Behind a mower's hood stands a control console, open at its top and rear, which needs a lid that keeps rain off the electronics and carries the emergency stop. Measured rearward from the back face of the console's front plate and across from the machine's centre, the console is 440 mm wide and 152 long, with ledges level with its top that have M6 threads at (25, ±198) and (99, ±198); a 22 mm stop button sits at (70, −126), an M10 aerial at (137, −184), and a rubber flap that seals to the hood is held by four M6 screws, 100 mm apart and centred, at 11. A hand may strike the button with 200 N, the lid stands in sun and rain, and 300 are needed a year.

A shallow folded tray turned upside down sheds rain past the console's edges. I cut and fold it from 2 mm DC01, powder coated yellow so that the red button stands out.

Lips 16 mm deep run down both sides and the rear. The side ones cover the joint; the rear one drips clear of the console's open back, and stiffens the sheet where the button is struck. Between the screws, 200 N at the button gives 11.8 N m; with the lip, the section modulus is about 150 mm³, so the stress is near 80 MPa. The front stays flat, because the flap lies over it.

The lid is 446 mm wide, and it overhangs the rear by 5 mm. Its lips stand 442 mm apart, which gives 1 mm of play on each side of the console before painting. At 444 mm they would stand 440 mm apart, the console's own width, and some 0.08 mm of paint on each of the four faces would make the lid 0.3 mm too tight.

Eight 6.6 mm holes take the four lid screws and the four flap screws. The button gets 22.4 mm and the aerial 10.3 mm. All holes are in the one flat face and are cut before folding.

The part in build123d (millimetres):

```python
"""Top cover, drawn in its place on the machine: x runs rearward, and the back face of the console's front plate is at x = 683;
y runs to the right from the machine's centre; z is up, and the console's top is at z = 893."""

import math
from functools import cache
from build123d import *

LEFT, RIGHT = SIDES = (-1, 1)
CUT = Mode.SUBTRACT
CLEAR = {3: 3.4, 4: 4.5, 5: 5.5, 6: 6.6, 8: 9, 10: 11, 12: 13.5, 14: 15.5, 16: 17.5}
BEND_R = {1.5: 2, 2: 2, 3: 3, 4: 4, 6: 14, 8: 18, 10: 20}  # inside radius for each thickness
SEAM_GAP = 0.1
POST_X = 665
POST_W = 30
SKIN_T = 2
CONSOLE_T = 3
CONSOLE_Y = 220
CONSOLE_TOP = 893
CONSOLE_REAR = 835
COVER_PLAY = 1  # between console and lip on each side, before painting
CONSOLE_X = POST_X + POST_W / 2
TOP_BOLTS = [(x, s * 198) for s in SIDES for x in (708, 782)]
FLAP_BOLTS = [(694, y) for y in range(-150, 151, 100)]
STOP_BUTTON = (753, -126)
AERIAL = (820, -184)


def rods(starts, way, d, length, mode=Mode.ADD):
    add([Solid.make_cylinder(d / 2, length, Plane(p, z_dir=way)) for p in starts], mode=mode)


def holes(plane, spots, d, reach=400):
    """Holes square to a plane, reach deep to each side of it."""
    rods([plane.offset(-reach).from_local_coords(p) for p in spots], plane.z_dir, d, 2 * reach, CUT)


def plane_of(facet, inside=None):
    """The plane of a facet, along its first edge, facing away from a point inside."""
    a, b, c = (Vector(p) for p in facet[:3])
    normal = (b - a).cross(c - a).normalized()
    return Plane(a, (b - a).normalized(), normal * (-1 if inside and normal.dot(Vector(inside) - a) > 0 else 1))


def inset(points, distances):
    """A convex outline with each edge moved inward by its distance."""
    middle, lines = sum(points, Vector()) / len(points), []
    for a, b, d in zip(points, points[1:] + points[:1], distances):
        along = (b - a).normalized()
        inward = (middle - a - along * (middle - a).dot(along)).normalized()
        lines.append((a + inward * d, along, inward))
    return [p + u * ((q - p).dot(n) / u.dot(n)) for (p, u, _), (q, _, n) in zip(lines[-1:] + lines[:-1], lines)]


def shared_edge(a, b):
    """The numbers of two edges, one of each facet, that lie along each other."""
    for i, (p, q) in enumerate(zip(a, a[1:] + a[:1])):
        along = (q - p).normalized()
        for j, ends in enumerate(zip(b, b[1:] + b[:1])):
            run = sorted((e - p).dot(along) for e in ends)
            if all((e - p).cross(along).length < 0.01 for e in ends) and min(run[1], (q - p).length) - max(run[0], 0) > 1:
                return i, j


def folded(facets, t, inside, beside=(), r=None):
    """Folds sheet. Facets are (parent's number, corners of one face), the first without a parent; the metal lies toward inside.
    Edges where other facets meet, or those of a piece beside it, are left as seams to weld."""
    r, faces = r or BEND_R[t], [[Vector(p) for p in f] for _, f in facets]
    middles = [sum(f, Vector()) / len(f) for f in faces]
    normals, backs, bends = [plane_of(faces[0], inside).z_dir], [[0] * len(f) for f in faces], []
    for k, (parent, _) in list(enumerate(facets))[1:]:
        i, j = shared_edge(faces[parent], faces[k])
        start = faces[k][j]
        along = (faces[k][(j + 1) % len(faces[k])] - start).normalized()
        before, after = ((v - along * v.dot(along)).normalized() for v in (start - middles[parent], middles[k] - start))
        axis, angle, convex = before.cross(after).normalized(), before.get_angle(after), after.dot(normals[parent]) < 0
        normals.append(normals[parent].rotate(Axis((0, 0, 0), axis), angle))
        backs[parent][i] = backs[k][j] = (r + t * convex) * math.tan(math.radians(angle / 2))
        bends.append((parent, i, k, j, start - before * backs[k][j], axis, angle, convex))
    others = list(zip(faces, normals)) + [([Vector(p) for p in f], plane_of(f, inside).z_dir) for _, f in beside]
    for k, face in enumerate(faces):
        for other, normal in others[:k] + others[k + 1:]:
            if (edge := shared_edge(face, other)) and not backs[k][edge[0]]:
                backs[k][edge[0]] = t * math.tan(math.radians(normals[k].get_angle(normal) / 2)) + SEAM_GAP
    flats = [inset(f, b) for f, b in zip(faces, backs)]
    solids = [Solid.extrude(Face(Wire.make_polygon(f)), n * -t) for f, n in zip(flats, normals)]
    for parent, i, k, j, start, axis, angle, convex in bends:
        bent = {b[1] for b in bends if b[0] == parent} | {b[3] for b in bends if b[2] == parent}
        count, ends = len(flats[parent]), []
        for corner, neighbour in ((i, i - 1), (i + 1, i + 1)):
            ends.append(((flats[parent][corner % count] - start).dot(axis), t * (neighbour % count in bent)))  # relief where two bends meet
        (low, relief_low), (high, relief_high) = sorted(ends)
        child = sorted((flats[k][c % len(flats[k])] - start).dot(axis) for c in (j, j + 1))
        a, b, n = start + axis * max(low + relief_low, child[0]), start + axis * min(high - relief_high, child[1]), normals[parent]
        solids.append(Solid.revolve(Face(Wire.make_polygon([a, b, b - n * t, a - n * t])), angle, Axis(a + n * (-r - t if convex else r), axis)))
    add(solids)


def flipped(points):
    return [Vector(p.X, -p.Y, p.Z) for p in map(Vector, points)]


def across(*points):
    """A facet from its corners on the right, and their twins on the left."""
    return [Vector(p) for p in points] + flipped(points)[::-1]


CONSOLE_BACK = CONSOLE_X + CONSOLE_T


@cache
def make_top_cover():
    x0, x1, y, z = CONSOLE_BACK + 1, CONSOLE_REAR + 5, CONSOLE_Y + COVER_PLAY + SKIN_T, CONSOLE_TOP + SKIN_T
    top = across((x0, y, z), (x1, y, z))
    side = [top[0], top[1], (x1, y, z - 16), (x0, y, z - 16)]
    with BuildPart() as p:
        folded([(None, top), (0, side), (0, flipped(side)), (0, across((x1, y, z), (x1, y, z - 16)))], SKIN_T, (760, 0, 800))
        holes(Plane.XY.offset(z), TOP_BOLTS + FLAP_BOLTS, CLEAR[6], 3)
        holes(Plane.XY.offset(z), [STOP_BUTTON], 22.4, 3)
        holes(Plane.XY.offset(z), [AERIAL], 10.3, 3)
    return p.part


result = make_top_cover()
```
